Two leaf clips hold samples down on the table of our vacuum probe station. Each is gripped on an upright M2.5 post between two of these nuts, one below and one above, and the user sets its height and swing by hand with the lid off.

The silver-plated posts stand 12 mm out of the table, 23.5 mm from its centre. A clip is 0.3 mm thick, 5.5 mm wide at the post, and has a 2.9 mm hole. For the right pressure its underside must be 2 mm above the sample's upper face, on anything from a 0.1 mm foil to a 5 mm piece. It then presses with 0.9 N, 21 mm from the post.

Samples up to 40 mm across lie centred on the table, which leaves 3.5 mm from a post's axis to the sample's edge. The table runs from -160 to 450 °C. We use 240 of these nuts a year.

The thinnest sample sets the height. The clip's underside must be 2.1 mm above the table for a 0.1 mm foil, and the lower nut has to fit beneath it. So the nut is 2 mm thick; a 3 mm nut would hold the clip too high to press properly.

Its diameter is 6 mm. That covers the clip's 5.5 mm width and leaves 0.5 mm to the edge of a 40 mm sample. The clip's force tips it on the nut with 0.9 × 21 = 19 N·mm, or about 6 N at the 3 mm rim, which finger tightening can hold. The rim is knurled for that, so no spanner comes near the sample.

The M2.5 thread runs right through, with over four turns in 2 mm, and traps no air. Stainless 304 stands the heat, and the post's silver plating keeps the two from seizing. The nut is knurled, drilled, tapped and parted off on the bar.

The model, in build123d:

```python
"""Sample clip nut."""

from build123d import *

CLIP_THREAD = 2.5
CLIP_NUT_D = 6
CLIP_NUT_T = 2
UPRIGHT = (Align.CENTER, Align.CENTER, Align.MIN)


def within(frames, places):
    """Each of the places in each of the frames."""
    listed = lambda v: v if isinstance(v, list) else [v]
    return [frame * place for frame in listed(frames) for place in listed(places)]


def raised(places, height):
    return within(places, Pos(0, 0, height))


def boss(d, start, end, places=Pos()):
    with Locations(*raised(places, start)):
        Cylinder(d / 2, end - start, align=UPRIGHT)


def drill(places, d, depth):
    """Holes that run from each place against its z."""
    with Locations(*raised(places, -depth)):
        Cylinder(d / 2, depth, align=UPRIGHT, mode=Mode.SUBTRACT)


def bore(d, start, end):
    drill(Pos(0, 0, end), d, end - start)


with BuildPart() as nut:
    boss(CLIP_NUT_D, 0, CLIP_NUT_T)  # knurled
    bore(CLIP_THREAD, 0, CLIP_NUT_T)  # M2.5

result = nut.part
```
